To set a control transformer for 240 or 480 V, an electrician bridges neighbouring contacts in a row of four, 13 mm apart. This is the bridge. It drops into a trough 46 mm long, 5 mm wide and 6 mm deep in the housing's top, with a slot of 6.4 x 1.4 mm over each contact. Sprung leaves close on it 11.5 mm below the top, and rivet heads lie 24 mm down. For 240 V two bridges sit side by side and must not touch, as the full supply voltage lies between them; nothing live may stand above the housing. Each carries 0.79 A. It is changed rarely, with the supply off and a small tool allowed. 40,000 a year.

Nothing here has to flex, because the contacts are sprung. A flat U blanked from 1 mm brass strip is enough, and no bending is needed. It is tumbled to take off the burrs and tinned for a steady contact.

The legs are 6 mm wide on 13 mm centres, with 0.2 mm of play on each side in the slots. They are 14 mm long from the top, so they pass the leaves' grip by 2.5 mm and stay 10 mm above the rivet heads. The 6 mm bridge rests on the trough's floor and ends flush with the housing. Overall the piece is 19 mm wide, which leaves 7 mm between two of them side by side.

Flush in a narrow trough, it cannot be pinched with the fingers. Two 1.2 mm holes near the top edge take a pulling hook. They lie above the legs, so the bridge keeps its full 6 mm², ample for 0.79 A. The leg tips and top corners are rounded by 1 mm to enter easily.

The model, in CadQuery:

```python
"""Jumper, drawn lying flat: y = 0 is its top edge, flush with the housing's top, and the legs point to -Y."""

import cadquery as cq

SIDES = (-1, 1)
EDGE_R = 1
PITCH = 13
POLE_X = [PITCH * k for k in (-1.5, -0.5, 0.5, 1.5)]  # the row of four contacts; the jumper is drawn over the middle two
INNER_X = POLE_X[1:3]
CONTACT_W = 6
JUMPER_T, JUMPER_W, HOOK_D, HOOK_AT = 1, PITCH + CONTACT_W, 1.2, 2.1  # two holes take a pulling hook
JUMPER_H = 14
BRIDGE_H = 6
JUMPER = [(s * x, y) for s in SIDES for x, y in
          [(JUMPER_W / 2, 0), (JUMPER_W / 2, -JUMPER_H), (JUMPER_W / 2 - CONTACT_W, -JUMPER_H), (JUMPER_W / 2 - CONTACT_W, -BRIDGE_H)][::-s]]

jumper = (
    cq.Workplane("XY")
    .polyline(JUMPER).close()
    .extrude(JUMPER_T / 2, both=True)
    .edges("|Z").edges("<Y or >Y").fillet(EDGE_R)
    .faces(">Z").workplane(origin=(0, 0, 0))
    .pushPoints([(x, -HOOK_AT) for x in INNER_X])
    .hole(HOOK_D)
)

result = jumper
```
